- Carries a microplate under a washer's tips and shakes it, 1 mm at 15 Hz.
- Datum in mm: plate's middle, carrier's underside z 0, y to the rear.
- Plate: 127.76 × 85.48, corner radii from 1.58, underside at z 7.5, pushed into its rear left corner. It must also fit crosswise.
- Clamp: 4.8 pivot at x 53.9, y −65.3, reaching 4.6 under the plate, held from below by a washer 7 across and a screw head, together 2.3 high. Its 29 long arm points 55° from x, swings 8° out and 2.5° in. 17 along it, a 6.5 × 2.5 peg reaches 4.2 under the plate, pushed by a spring 4 across and 11 long.
- Slide below: x 26.5 to 82.5, y 96 to 116. M4 at x 49.5 and 76.5, 3 mm dowels at x 58.5 and 67.5, all y 106.
- Room: x −76 to 91, y −83 to 84; behind that x 39 to 91. Top z 11.
- A hand presses 10 N on the front edge.
- 1,500 a year.

The plate's corner, the clamp and the dowels must agree closely, so the carrier is milled from 10 mm 6061-T6, with nest and dowel holes cut in one set-up, then anodised black against buffer.

Two crossed nests of 128.3 × 86 mm, 2.5 mm deep, take the plate either way with about 0.5 mm of play. A 1 mm lead-in guides it, and 5 mm reliefs free sharp corners. The clamp's swing is pocketed into the nest; a channel beds the spring, and its ends stop the peg. This channel lies 4.6 mm below the nest's floor: without a drain, spilt buffer would stay in it, and its salt could jam the peg. So a 4 mm hole, drilled like the three other drains, goes through the channel's 2.9 mm floor at x 61.5, y −54, beside the spring. It lets out the buffer, and rinse water after it.

Shaking calls for low mass. A 112 × 70 mm window and four pockets from below take out about 0.25 kg and leave roughly 0.4 kg. A tongue 48 mm wide reaches back to the slide; 10 N at the front, 163 mm from its root, stresses it by only 2 MPa. The M4 heads are sunk 4.5 mm, which keeps them under the top.

The part in build123d (millimetres):

```python
"""Carrier."""

from collections import namedtuple
from build123d import *

UP = (0, 0, 1)
DOWN = (0, 0, -1)
RIGHT = (1, 0, 0)
ON, UNDER = (Align.CENTER, Align.CENTER, Align.MIN), (Align.CENTER, Align.CENTER, Align.MAX)
PITCH = {3: 0.5, 4: 0.7, 6.35: 0.907}  # 6.35 is 1/4-28 UNF, the thread of laboratory fluid fittings
TAP_DRILL = {3: 2.5, 4: 3.3, 6.35: 5.5}
CLEAR = {3: 3.4, 4: 4.5}
SINK_D = 6.8  # for ISO 10642 M3
LEAD_IN = 0.4
PLATE_L = 127.76
PLATE_W = 85.48
PLATE_R = 3.18
PLATE_X, PLATE_Y = 66.5, 98
CARRIER_X, CARRIER_Y, CARRIER_Z, CARRIER_T, CARRIER_R, CARRIER_EDGE = (-5, 156.5), (17, 180), 91, 10, 22, 3
NEST_L, NEST_W, NEST_DEPTH, NEST_LEAD, NEST_R = 128.3, 86, 2.5, 1, 1.5
RELIEF_D, RELIEF_IN = 5, 1.2  # at the corners, for plates with corner radii from 1.58
NEST_Z = CARRIER_Z + CARRIER_T - NEST_DEPTH
CARRIER_DRAINS = [(41, 173), (92, 173), (131, 166), (128, 44)]  # the last drains the spring's channel
TONGUE_X = 108.5
ROD_Y = 204
SLIDE_X = 121
SLIDE_W = 20
TONGUE_SCREWS, TONGUE_PINS = (-5, 22), (4, 13)
CLAMP_ANGLE = 55
CLAMP_REACH = 25
CLAMP_NOSE = 6
CLAMP_PIVOT_D = 5
CLAMP_OPEN = 8
CLAMP_EMPTY = 2.5
SPRING_U = 17
SPRING_SEAT = 0
SPRING_FITTED = 11


def place(point, way=UP, x=None):
    return Location(Plane(origin=point, x_dir=x, z_dir=way))


def rod(d, z0, z1, mode=Mode.ADD):
    with Locations((0, 0, z0)):
        Cylinder(d / 2, z1 - z0, align=ON, mode=mode)


def outline(plane, points, radius=0):
    """A closed outline with rounded corners: one radius, or one for each corner."""
    radii = radius if isinstance(radius, (list, tuple)) else [radius] * len(points)
    with BuildSketch(plane) as sketch:
        with BuildLine():
            Polyline(*points, close=True)
        make_face()
        for point, r in zip(points, radii):
            if r:
                fillet(sketch.vertices().sort_by_distance((*point, 0))[0], r)
    return sketch.sketch


def rounded(plane, x0, x1, y0, y1, radius=0):
    return outline(plane, [(x0, y0), (x1, y0), (x1, y1), (x0, y1)], radius)


Holes = namedtuple("Holes", "points way d depth kind through bore", defaults=("drill", False, None))


def far_mouths(holes):
    """Lead-ins where through holes break out."""
    return Holes([tuple(Vector(p) - Vector(holes.way) * holes.depth) for p in holes.points], tuple(-v for v in holes.way), holes.d, 0, "mouth")


def drill(groups):
    for holes in groups:
        with Locations(*[place(p, holes.way) for p in holes.points]):
            if holes.depth:
                rod(holes.d, -holes.depth, 0, Mode.SUBTRACT)
            if holes.kind == "tap" and not holes.through:
                rod(TAP_DRILL[holes.d], -holes.depth - 3 * PITCH[holes.d], 0, Mode.SUBTRACT)
            if holes.kind in ("ream", "mouth"):
                Cone(holes.d / 2, holes.d / 2 + LEAD_IN, LEAD_IN, align=UNDER, mode=Mode.SUBTRACT)
            if holes.kind == "sunk":
                Cone(holes.d / 2, SINK_D / 2, (SINK_D - holes.d) / 2, align=UNDER, mode=Mode.SUBTRACT)
            if holes.bore:
                rod(holes.bore[0], -holes.bore[1], 0, Mode.SUBTRACT)


def tub(x0, x1, y0, y1, top, depth, radius, slope, floor_r=0):
    """A block that narrows downward: a hollow, a rib or a tab."""
    with BuildPart() as hollow:
        extrude(rounded(Plane(origin=(0, 0, top), x_dir=RIGHT, z_dir=DOWN), x0, x1, -y1, -y0, radius), depth, taper=slope)
        if floor_r:
            fillet(hollow.edges().group_by(Axis.Z)[0], floor_r)
    return hollow.part


PLATE_CORNER = Vector(PLATE_X + PLATE_L / 2 - PLATE_R, PLATE_Y - PLATE_W / 2 + PLATE_R)
CLAMP = Pos(PLATE_CORNER.X, PLATE_CORNER.Y, NEST_Z) * Rot(0, 0, CLAMP_ANGLE) * Pos(-CLAMP_REACH, -PLATE_R - CLAMP_NOSE)
CLAMP_STEM = 4.6
CLAMP_PEG = 6.5
CLAMP_PEG_T = 2.5
CARRIER_AT = Pos(PLATE_X, PLATE_Y, CARRIER_Z)  # the carrier's origin lies under the middle of the plate
CLAMP_ON_CARRIER = CARRIER_AT.inverse() * CLAMP


def clamp_outline():
    with BuildSketch() as crescent:
        with BuildLine():
            Polyline((27, -8.5), (29, CLAMP_NOSE), (-9, CLAMP_NOSE))
            ThreePointArc((-9, CLAMP_NOSE), (8, -9.5), (27, -8.5))
        make_face()
        fillet(crescent.vertices(), 2)
    return crescent.sketch


def carrier_plan():
    (x0, x1), (y0, y1), end = CARRIER_X, CARRIER_Y, ROD_Y + SLIDE_W / 2
    corners = [(x0, y0), (x1, y0), (x1, end), (TONGUE_X, end), (TONGUE_X, y1), (x0, y1)]
    return outline(Plane.XY, [(x - PLATE_X, y - PLATE_Y) for x, y in corners], (CARRIER_R, CARRIER_R, 4, 4, 7, 10))


NESTS = [(-PLATE_L / 2, NEST_L - PLATE_L / 2, PLATE_W / 2 - NEST_W, PLATE_W / 2), (-NEST_W / 2, NEST_W / 2, -NEST_L / 2, NEST_L / 2)]


def nest_plan():
    """The pocket for an ANSI/SLAS plate, whose datum is its rear left corner; the same crosswise, for a 12-channel head; and room for the clamp's swing."""
    with BuildSketch() as nest:
        for x0, x1, y0, y1 in NESTS:
            add(rounded(Plane.XY, x0, x1, y0, y1))
            with Locations(*[(x, y) for x in (x0 + RELIEF_IN, x1 - RELIEF_IN) for y in (y0 + RELIEF_IN, y1 - RELIEF_IN)]):
                Circle(RELIEF_D / 2)
        with Locations(Pos(0, 0, -CLAMP_ON_CARRIER.position.Z) * CLAMP_ON_CARRIER):
            for turn in (-CLAMP_OPEN, CLAMP_EMPTY):
                add(offset(clamp_outline(), 0.7, mode=Mode.PRIVATE), rotation=turn)
            with Locations((CLAMP_REACH + 2, 3)):
                RectangleRounded(24, 18, 4)
    return nest.sketch


def spring_channel():
    """The bed of the spring, and the chamber whose shoulder and far wall stop the clamp's peg, open and empty."""
    shoulder = Vector(SPRING_U + CLAMP_PEG / 2, SPRING_SEAT).rotate(Axis.Z, -CLAMP_OPEN).Y
    wall = Vector(SPRING_U + CLAMP_PEG / 2, SPRING_SEAT + CLAMP_PEG_T).rotate(Axis.Z, CLAMP_EMPTY).Y
    with BuildSketch() as channel:
        with Locations(Pos(0, 0, -CLAMP_ON_CARRIER.position.Z) * CLAMP_ON_CARRIER):
            add(rounded(Plane.XY, SPRING_U - 2.3, SPRING_U + 2.3, SPRING_SEAT - SPRING_FITTED, SPRING_SEAT, 1.55))
            add(rounded(Plane.XY, SPRING_U - 5.5, SPRING_U + 5.5, shoulder, wall, 1.55))
    return channel.sketch


CARRIER_WINDOW, CARRIER_POCKET_DEPTH, CARRIER_POCKET_R, SPRING_CHANNEL_DEPTH = (-56, 56, -35, 35), 5.5, 7, 4.6
CARRIER_POCKETS = [(-63, 36, -73, -47), (-63, -14, 47, 68), (-8, 38, 47, 68), (69, 84, -22, 74)]
CARRIER_TOP_HOLES = [Holes([(x - PLATE_X, y - PLATE_Y, CARRIER_T) for x, y in CARRIER_DRAINS], UP, 4, CARRIER_T, through=True),
                     Holes([(SLIDE_X + x - PLATE_X, ROD_Y - PLATE_Y, CARRIER_T) for x in TONGUE_SCREWS], UP, CLEAR[4], CARRIER_T, through=True, bore=(8, 4.5)),
                     Holes([(SLIDE_X + x - PLATE_X, ROD_Y - PLATE_Y, CARRIER_T) for x in TONGUE_PINS], UP, 3.03, CARRIER_T, "ream", True)]
CARRIER_UNDER_HOLES = [Holes([(CLAMP_ON_CARRIER.position.X, CLAMP_ON_CARRIER.position.Y, 0)], DOWN, CLAMP_PIVOT_D, CARRIER_T - NEST_DEPTH, through=True, bore=(9, CARRIER_T - NEST_DEPTH - CLAMP_STEM + 0.2)),
                       far_mouths(CARRIER_TOP_HOLES[2])]

with BuildPart() as carrier:
    extrude(carrier_plan(), CARRIER_T, dir=UP)
    fillet(carrier.edges().group_by(Axis.Z)[-1], CARRIER_EDGE)
    extrude(Pos(0, 0, CARRIER_T) * nest_plan(), NEST_DEPTH, dir=DOWN, mode=Mode.SUBTRACT)
    for x0, x1, y0, y1 in NESTS:
        add(tub(x0 - NEST_LEAD, x1 + NEST_LEAD, y0 - NEST_LEAD, y1 + NEST_LEAD, CARRIER_T, NEST_LEAD + 0.2, NEST_R + NEST_LEAD, 45), mode=Mode.SUBTRACT)
    extrude(Pos(0, 0, CARRIER_T) * spring_channel(), NEST_DEPTH + SPRING_CHANNEL_DEPTH, dir=DOWN, mode=Mode.SUBTRACT)
    extrude(rounded(Plane.XY, *CARRIER_WINDOW, CARRIER_POCKET_R), CARRIER_T, dir=UP, mode=Mode.SUBTRACT)
    for pocket in CARRIER_POCKETS:
        extrude(rounded(Plane.XY, *pocket, CARRIER_POCKET_R), CARRIER_POCKET_DEPTH, dir=UP, mode=Mode.SUBTRACT)
    drill(CARRIER_TOP_HOLES + CARRIER_UNDER_HOLES)

result = carrier.part
```
